A rover wheel needs a hub that takes 12 N m, in both directions, from a gearbox shaft to the rim, in fine sand at 56 rpm. Measured outward from the gearbox face, the 12 mm shaft has a collar up to 3 mm, a 4 x 4 x 16 key centred at 14 mm and its end at 25 mm, where a 15 mm washer is screwed on; a 20 x 32 x 7 bearing lies at 6.5 to 13.5 mm, a lip seal for a 22 mm shaft at 14 to 21 mm in a fixed nose that ends there, and the rim's inner face at 31 mm, with a 22.2 mm centring recess 2.4 mm deep, an open 5.5 mm hole through its middle, six M5 screws on a 46 mm circle and a 5 mm drive pin midway between two of them. The bearing, not the gearbox shaft, must locate the hub and take up to about 800 N radially; it can't be backed up for pressing. Six are needed for the year.

The key loads the hub hardest, and in both directions. 12 N m at 6 mm radius is 2,000 N on about 18 mm² of key flank, or 111 MPa, and only 1.9 mm of wall remains over the keyway's corners. I take 7075-T6, turned from bar, with the keyway broached.

The journal is 19.96 mm, so it slides into the bearing and is held with retaining compound. A 22 mm shoulder stops against the inner ring and carries on as the seal's running surface. Bare 7075-T6 is too soft for that: it has about 150 HB, and a lip seal in sand needs about 55 HRC, or the lip soon wears a groove and leaks. So this surface alone is turned down to 21.9 mm, hard-chromed to just over 22 mm and plunge-ground back to 22 mm, which leaves 0.05 mm of chrome at over 60 HRC. The hub begins at 3.5 mm, 0.5 mm clear of the shaft's collar, and its inner seat ends 0.3 mm short of the end washer. So neither pulls it out of the place that the bearing gives it. But left open, these gaps let sand round the seal: it enters by the hole in the rim's middle, passes the washer and the 0.3 mm gap over the key, and reaches the bearing and the gearbox. So the gap under the washer and the last 2.7 mm of the keyway, beyond the key, are filled with neutral-cure silicone sealant as the washer goes on. It stays soft, so it doesn't pull the hub either; the shaft's end is kept clean of it, as the washer is clamped there.

The 56 mm flange starts 1 mm outside the fixed nose and is 9 mm thick, which gives the M5 screws thread without nuts. A 2 mm pilot centres the rim. The drive pin is pressed into a 4.98 mm hole, so torque doesn't depend on screw friction.

The part in CadQuery (millimetres):

```python
"""Wheel hub."""

import cadquery as cq

SHAFT_D, SHAFT_L, COLLAR_Z = 12, 25, 3
KEY_B = 4
KEY_TOP = 7.8
B6804 = (20, 32, 7)
SEAL = (22, 35, 7)  # the hub's 22 mm is its ground size, over 0.05 mm of hard chrome
SEAL_DEPTH = 7.5
BREAK = 0.5  # lead-in chamfer
TIGHT = 0.02
JOURNAL_PLAY, REAMED_PLAY = 0.04, 0.03  # by which journals that slide into their bearings are undersize, and reamed holes for a slip fit oversize
RIM_FACE, RIM_WEB = 68, 5
DRIVE_PIN_D = 5
HUB_PCD, HUB_SCREWS = 46, 6
WHEEL_FACE = 32  # the gearbox's face in the wheel
HUB_D, HUB_PILOT_D, HUB_PILOT_L, END_BORE = 56, 22, 2, 16.5
HUB_FROM = COLLAR_Z + 0.5
END_PLAY = 0.3  # filled with silicone sealant, as is the keyway's mouth, to keep sand out
HUB_SEAT = SHAFT_L - END_PLAY
NOSE_L = 21
HUB_FLANGE = (NOSE_L + 1, RIM_FACE - RIM_WEB - WHEEL_FACE)


def half_section(outside, inside):
    """The section of a turned piece; both contours are (diameter, z) and run toward +z."""
    return cq.Workplane("XZ").polyline([(d / 2, z) for d, z in [*outside, *inside[::-1]]]).close()


def steps(*lands, lead=-1):
    """A turned contour from (diameter, z from, z to); every standing corner is broken. lead: -1 outside, 1 in a bore."""
    points = []
    for k, (d, z0, z1) in enumerate(lands):
        proud_before = k == 0 or (lands[k - 1][0] - d) * lead > 2 * BREAK
        proud_after = k == len(lands) - 1 or (lands[k + 1][0] - d) * lead > 2 * BREAK
        points += [(d + 2 * BREAK * lead, z0), (d, z0 + BREAK)] if proud_before else [(d, z0)]
        points += [(d, z1 - BREAK), (d + 2 * BREAK * lead, z1)] if proud_after else [(d, z1)]
    return points


def output_contours(journal_d, shoulder, flange, seat):
    """The journal, the shoulder as (diameter, z), the flange and its pilot; the keyed bore, and the seat for the end washer."""
    end = flange[1] + HUB_PILOT_L
    outside = steps((journal_d, HUB_FROM, shoulder[1]), (*shoulder, flange[0]), (HUB_D, *flange), (HUB_PILOT_D, flange[1], end))
    return outside, steps((SHAFT_D + REAMED_PLAY, HUB_FROM, seat), (END_BORE, seat, end), lead=1)


def output_cuts(flange, seat, pin):
    """The keyway, and the flange's holes for six screws and a pressed pin."""
    keyway = cq.Workplane("XY", origin=(0, 0, HUB_FROM)).box(KEY_TOP, KEY_B, seat - HUB_FROM, centered=(False, True, False))
    holes = (
        cq.Workplane("XY", origin=(0, 0, flange[0]))
        .polarArray(HUB_PCD / 2, 30, 360, HUB_SCREWS)
        .circle(5 / 2)  # M5
        .extrude(flange[1] - flange[0])
    )
    pin_hole = (
        cq.Workplane("XY", origin=(0, 0, flange[0]))
        .center(HUB_PCD / 2, 0)
        .circle((pin - TIGHT) / 2)
        .extrude(flange[1] - flange[0])
    )
    return keyway.union(holes).union(pin_hole)


HUB_CONTOURS = output_contours(B6804[0] - JOURNAL_PLAY, (SEAL[0], NOSE_L - SEAL_DEPTH), HUB_FLANGE, HUB_SEAT)

hub = (
    half_section(*HUB_CONTOURS)
    .revolve(360, (0, 0, 0), (0, 1, 0))
    .cut(output_cuts(HUB_FLANGE, HUB_SEAT, DRIVE_PIN_D))
)

result = hub
```
